This shaft carries one wheel of a 160 kg robot, takes torque from a coupling and passes part of it to a chain. Stations run outward from the outer bearing's outer face, in mm:

- Coupling hub: −180 to −145, bore 20, key 6 × 6 × 32.
- Sprocket: −101 to −73, bore 25, key 8 × 7 × 22. Its chain's middle is at −97.4, on a pitch radius of 34.6. Sprocket, spacers and bearings must be clamped as one stack against station 0.
- Two bearings 25 × 52 × 15, ending at −49.7 and 0; their inner rings are pressed on.
- Lip seal for a 30 mm shaft: 5 to 12.
- Wheel hub: 16 to 60, bore 25, key 8 × 7 × 32. It is drawn tight from the outer end.
- Tyre's middle at 31, radius 190.

Loads: 150 N m peak; at the tyre, 800 N upward and 560 N sideways. Abrasive dust. 40 a year.

Torque and bending meet in a 25 mm shaft, so I turn it from 42CrMo4, which also hardens under the seal.

A collar of 30 mm from 0 to 16 does three jobs: bearings stop on one face, the hub on the other, and the seal runs between, on a hardened and ground surface. The bearing seats are ground to 25.01 mm for the press fit; under hub and sprocket the shaft is 24.98 mm, so that they slide on. An M24 × 1.5 thread inboard of the sprocket takes the nut for the stack.

The outer end stops at 58, 2 mm inside the hub, so a washer under an M10 screw clamps the hub and not the shaft.

At the outer bearing's middle, bending is 800 × 38.5 + 560 × 190 = 137 N m, or 89 MPa. The chain can bend the shaft more at the inner bearing's middle, 40.2 mm from its pull: if all 150 N m go to the other wheel, it pulls with 150,000 / 34.6 = 4335 N, which makes 174 N m, or 114 MPa. The steel bears this too. The 20 mm stub is weaker in torsion: taken as 16.5 mm behind its keyway, it sees 150,000 / 882 = 170 MPa, which this steel bears.

CAD program (FreeCAD, mm):

```python
"""Drive axle. z runs outward from the robot's middle plane, and stations in this program are z; the brief's station 0 is z = 266."""

import FreeCAD as App
import Part
from FreeCAD import Vector
from math import sqrt

PITCH = {3: 0.5, 4: 0.7, 5: 0.8, 6: 1, 8: 1.25, 10: 1.5, 12: 1.5}  # M12 is a fine thread
TAP_DRILL = {3: 2.5, 4: 3.3, 5: 4.2, 6: 5, 8: 6.8, 10: 8.5, 12: 10.5}
BEARINGS = {6205: (25, 52, 15), 6805: (25, 37, 7), 6802: (15, 24, 5)}
SHAFT_FIT = 0.01  # the bearings are 2RS with C3 clearance: the inner rings are pressed on (k5), the outer rings slide in (H7)
WHEEL_FACE = 350  # the rims' outer faces from the middle plane
DISH_DEPTH = 38
RIM_WEB = 10
HUB_FACE = WHEEL_FACE - DISH_DEPTH - RIM_WEB
HUB_BACK = 20
BEARING_XS, COLLAR_D, AXLE_D, AXLE_END = (201.3, 251), 30, 25, 324
COLLAR_IN, COLLAR_OUT = BEARING_XS[1] + BEARINGS[6205][2], HUB_FACE - HUB_BACK
SPROCKET_X = 165
NUT_D = 24
IDLER_END = 150
STUB_D, STUB_END = 20, 86
KEYS = dict(hub=(8, 7, 32, 303), sprocket=(8, 7, 22, 181.5), coupling=(6, 6, 32, 103.5))  # DIN 6885: width, height, length, station
KEY_DEPTH = {8: 4, 6: 3.5}


def drilled(z, d, depth):
    """Blind holes that end in the drill's point."""
    hole = Part.makeCylinder(d / 2, depth, Vector(0, 0, z - depth))
    point = Part.makeCone(0, d / 2, 0.3 * d, Vector(0, 0, z - depth - 0.3 * d))
    return hole.fuse(point)


def tapped(z, d, depth):
    """Blind threads, drilled three pitches deeper."""
    thread = Part.makeCylinder(d / 2, depth, Vector(0, 0, z - depth))
    return thread.fuse(drilled(z, TAP_DRILL[d], depth + 3 * PITCH[d]))


def slot(x, station, length, width, depth):
    r = width / 2
    low, high = station - length / 2 + r, station + length / 2 - r
    a, b = Vector(x, -r, low), Vector(x, -r, high)
    c, d = Vector(x, r, high), Vector(x, r, low)
    wire = Part.Wire([
        Part.LineSegment(a, b).toShape(),
        Part.Arc(b, Vector(x, 0, high + r), c).toShape(),
        Part.LineSegment(c, d).toShape(),
        Part.Arc(d, Vector(x, 0, low - r), a).toShape(),
    ])
    return Part.Face(wire).extrude(Vector(-depth, 0, 0))


NUT_RELIEF, END_THREAD, SEAT_START = (SPROCKET_X + 0.5, SPROCKET_X + 3.5, NUT_D / 2 - 1.1), 22, BEARING_XS[0] - 2

seat, slip, collar = (AXLE_D + SHAFT_FIT) / 2, AXLE_D / 2 - 0.01, COLLAR_D / 2
stub, nut = STUB_D / 2 - 0.01, NUT_D / 2
fillet = 0.8

inner = [
    (0, STUB_END), (stub - 1, STUB_END), (stub, STUB_END + 1), (stub, IDLER_END),
    (nut - 1.2, IDLER_END), (nut, IDLER_END + 1.2),
    (nut, NUT_RELIEF[0]), (NUT_RELIEF[2], NUT_RELIEF[0]), (NUT_RELIEF[2], NUT_RELIEF[1]), (nut, NUT_RELIEF[1]),
    (slip, NUT_RELIEF[1] + 0.8), (slip, SEAT_START - 1), (seat, SEAT_START), (seat, COLLAR_IN),
    (collar - 0.6, COLLAR_IN), (collar, COLLAR_IN + 0.6),
    (collar, COLLAR_OUT - 0.3), (collar - 0.3, COLLAR_OUT), (slip + fillet, COLLAR_OUT),
]
outer = [
    (slip, COLLAR_OUT + fillet), (slip, AXLE_END - 1), (slip - 1, AXLE_END), (0, AXLE_END), (0, STUB_END),
]
inner = [Vector(r, 0, z) for r, z in inner]
outer = [Vector(r, 0, z) for r, z in outer]
bend = fillet * (1 - 1 / sqrt(2))
arc = Part.Arc(inner[-1], Vector(slip + bend, 0, COLLAR_OUT + bend), outer[0]).toShape()
profile = Part.Wire(Part.makePolygon(inner).Edges + [arc] + Part.makePolygon(outer).Edges)
shaft = Part.Face(profile).revolve(Vector(0, 0, 0), Vector(0, 0, 1), 360)

AXLE_KEYS = [("hub", AXLE_D), ("sprocket", AXLE_D), ("coupling", STUB_D)]
for name, d in AXLE_KEYS:
    w, _, length, station = KEYS[name]
    shaft = shaft.cut(slot(d / 2, station, length, w, KEY_DEPTH[w]))
shaft = shaft.cut(tapped(AXLE_END, 10, END_THREAD))

result = shaft.removeSplitter()
Part.show(result)
```
